- Rear housing of a walk-behind robot: carries controls, handlebar and charging socket, and covers the electronics.
- Datum: floor, mid-width, the body's rear wall. That wall is upright to 860 mm, then leans forward 24° to 1,034 mm. Behind the housing it has an opening 364 mm wide, from 240 to 856 mm up.
- Body screws, M6: 196 mm each side at 400 and 560 mm; 187 mm each side, 75 mm up the slope. They must be reached from outside.
- Control plate: 400 × 180 mm, parts 45 mm deep behind it, screws 378 × 140 mm apart.
- Handlebar: four M6 screws, 300 × 210 mm, round the plate's middle, into two tapped steel strips, 330 × 20 × 6 mm, behind the housing's wall. Push: 300 N.
- Rear trim: 416 mm wide, 335 to 640 mm up. M6 screws: 190 mm each side at 353 and 600 mm.
- Charging socket: 45 mm hole, 322 mm up, 80 mm deep with its plug. Two M6 screws, 78 mm apart, level with its middle.
- Lamps: 22 mm, 128 mm each side, 268 mm up.
- Reset button: 16 mm, 180 mm to the right, 303 mm up.
- Beacon: M16 stem, on top, 176 mm to the left and 40.5 mm ahead of the upright wall.
- Splashes. 300 a year; little tooling money.

A large hollow housing at 300 a year suits rotational moulding in HDPE, which needs only a cheap mould and shrugs off knocks. The wall is 5 mm.

- It stands 65 mm behind the body, 86 mm at the foot of the control face, and is 456 mm wide. Its front follows the upright wall and the slope, so it seats on both.
- The face leans 25° from upright, with its middle 933 mm above the floor, where a standing person can read it. A 336 × 152 mm opening takes the controls.
- The side toward the body is routed open, 300 mm wide. The charge plug needs 80 mm of depth, more than the console has, and reaches through here, as do the cables.
- Six 22 mm access holes line up with the body screws. The trim and the control plate cover them afterwards.
- Threads in 5 mm polyethylene would strip, so trim, plate and socket screw into blind rivet nuts in 9 mm countersunk holes.
- Outer edges are rounded to 18 mm.

The model, in CadQuery:

```python
"""Console. Its sizes count from the floor at mid-width, 285 mm ahead of the body's rear wall: x forward, y left, z up."""

import math
import cadquery as cq

SIDES = (-1, 1)  # right, left
BACK = (-1, 0, 0)
CLEAR = {3: 3.4, 4: 4.5, 5: 5.5, 6: 6.6, 8: 9, 10: 11}  # clearance holes, ISO 273 medium
INSERT_D = 9
INSERT_HEAD = 12
SHELL_REAR = -285
SHELL_TOP = 1034
REAR_SLOPE = ((-207, SHELL_TOP), (SHELL_REAR, 860))
CONSOLE_HALF, CONSOLE_WALL, CONSOLE_EDGE = 228, 5, 18
CONSOLE_REAR, CONSOLE_FOOT, CONSOLE_TOP = -350, 205, 1046
FACE_LOW, FACE_HIGH = (-374, 818), (-268, CONSOLE_TOP)
CONSOLE_NOSE = (SHELL_REAR + (REAR_SLOPE[0][0] - SHELL_REAR) * (CONSOLE_TOP - REAR_SLOPE[1][1]) / (SHELL_TOP - REAR_SLOPE[1][1]), CONSOLE_TOP)  # it lies on the shell's rear slope
CONSOLE_SIDE = [(CONSOLE_REAR, CONSOLE_FOOT, 20), (SHELL_REAR, CONSOLE_FOOT, 20), (*REAR_SLOPE[1], 20), (*CONSOLE_NOSE, 20), (*FACE_HIGH, 20), (*FACE_LOW, 24), (CONSOLE_REAR, 776, 30)]
CONSOLE_HOLES, SLOPE_HOLE, ACCESS_D = [(s * 196, z) for s in SIDES for z in (400, 560)], (75, 187), 22  # its screws are reached from outside, behind the band and the face plate
FACE_MIDDLE = 127
FACE_WINDOW = (336, 152)
FACE_HOLES = [(x, y) for x in (-189, 189) for y in (-70, 70)]
BAR_RISE = 105
BAR_HOLES = [(x, y) for x in (-150, 150) for y in (-BAR_RISE, BAR_RISE)]
BAND_HOLES = [(s * 190, z) for s in SIDES for z in (353, 600)]
BEACON_AT, LAMP_Y, LAMP_Z, SOCKET_Z, LOCK_AT = (-244.5, 176), 128, 268, 322, (-180, 303)
SOCKET_BORE, SOCKET_PITCH = 45, 78


def inset(points, by):
    """An anticlockwise polygon with every edge moved inward; its corners stay concentric."""
    moved = []
    for before, p, after in zip(points[-1:] + points[:-1], points, points[1:] + points[:1]):
        a = (cq.Vector(*p[:2]) - cq.Vector(*before[:2])).normalized()
        b = (cq.Vector(*after[:2]) - cq.Vector(*p[:2])).normalized()
        q = cq.Vector(*p[:2]) + cq.Vector(-a.y - b.y, a.x + b.x) * (by / (1 + a.dot(b)))
        moved.append((q.x, q.y, p[2] - math.copysign(1, a.cross(b).z) * by))
    return moved


def on_slope(low, high, distance):
    """The plane that far from low toward high on a face across the robot: x runs along the slope, z points up out of it."""
    start = cq.Vector(low[0], 0, low[1])
    along = (cq.Vector(high[0], 0, high[1]) - start).normalized()
    normal = cq.Vector(-along.z, 0, along.x) * math.copysign(1, along.x)
    return cq.Plane(start + along * distance, along, normal)


CONSOLE_ORIGIN = on_slope(FACE_LOW, FACE_HIGH, FACE_MIDDLE)
FACE = cq.Plane(CONSOLE_ORIGIN.origin, (0, -1, 0), CONSOLE_ORIGIN.zDir)  # x to the operator's right, y up the slope
REAR = cq.Plane((CONSOLE_REAR, 0, 0), (0, -1, 0), BACK)  # x to the operator's right, y up
SLOPE_SEAT = on_slope(*REAR_SLOPE[::-1], SLOPE_HOLE[0])
SLOPE = cq.Plane(SLOPE_SEAT.origin, (0, 1, 0), SLOPE_SEAT.zDir * -1)  # seen from the shell
SLOPE_ACCESS = [(s * SLOPE_HOLE[1], FACE.toLocalCoords(SLOPE_SEAT.origin).y) for s in SIDES]
SOCKET_INSERTS = [(s * SOCKET_PITCH / 2, SOCKET_Z) for s in SIDES]
CONSOLE_PASSAGE = (300, (-614, -110))  # seen square to the face


def console_form(wall=0):
    side = inset(CONSOLE_SIDE, wall)
    half = CONSOLE_HALF - wall
    form = (
        cq.Workplane("XZ", origin=(0, half, 0))
        .polyline([p[:2] for p in side])
        .close()
        .extrude(2 * half)
    )
    for x, z, r in side:
        form = form.edges(cq.selectors.NearestToPointSelector((x, 0, z))).fillet(r)
    return form.faces("|Y").edges().fillet(CONSOLE_EDGE - wall)


def make_console():
    """Its origin lies in the middle of the sloping face: x runs up the slope, y to the left, z out of the face."""
    depth = CONSOLE_WALL + 2
    console = console_form().cut(console_form(CONSOLE_WALL))

    # through both walls
    window = (
        cq.Workplane(FACE)
        .placeSketch(cq.Sketch().rect(*FACE_WINDOW).vertices().fillet(10))
        .extrude(-100)
    )
    width, (low, high) = CONSOLE_PASSAGE
    ahead = (
        cq.Workplane("YZ", origin=(SHELL_REAR - CONSOLE_WALL - 2, 0, 0))
        .rect(1000, 3000)
        .extrude(1000)
    )
    passage = (
        cq.Workplane(FACE)
        .center(0, (low + high) / 2)
        .placeSketch(cq.Sketch().rect(width, high - low).vertices().fillet(8))
        .extrude(-400)
        .intersect(ahead)
    )
    console = console.cut(window).cut(passage)

    # sloping face
    console = (
        console.copyWorkplane(cq.Workplane(FACE))
        .pushPoints(FACE_HOLES)
        .cskHole(INSERT_D, INSERT_HEAD, 90, depth=depth)
        .pushPoints(BAR_HOLES)
        .hole(CLEAR[6], depth)
        .pushPoints(SLOPE_ACCESS)
        .hole(ACCESS_D, depth)
    )

    # rear wall
    console = (
        console.copyWorkplane(cq.Workplane(REAR))
        .pushPoints(BAND_HOLES + SOCKET_INSERTS)
        .cskHole(INSERT_D, INSERT_HEAD, 90, depth=depth)
        .pushPoints(CONSOLE_HOLES)
        .hole(ACCESS_D, depth)
        .pushPoints([(s * LAMP_Y, LAMP_Z) for s in SIDES])
        .hole(22.5, depth)
        .pushPoints([(-LOCK_AT[0], LOCK_AT[1])])
        .hole(16.5, depth)
        .pushPoints([(0, SOCKET_Z)])
        .hole(SOCKET_BORE, depth)
    )

    # seats on the shell
    console = (
        console.copyWorkplane(cq.Workplane("YZ", origin=(SHELL_REAR, 0, 0)))
        .pushPoints(CONSOLE_HOLES)
        .hole(CLEAR[6], depth)
        .copyWorkplane(cq.Workplane(SLOPE))
        .pushPoints([(s * SLOPE_HOLE[1], 0) for s in SIDES])
        .hole(CLEAR[6], depth)
    )

    # beacon
    console = (
        console.copyWorkplane(cq.Workplane("XY", origin=(0, 0, CONSOLE_TOP)))
        .pushPoints([BEACON_AT])
        .hole(16.5, depth)
    )
    return cq.Workplane(obj=console.val().moved(cq.Location(CONSOLE_ORIGIN).inverse))


result = make_console()
```
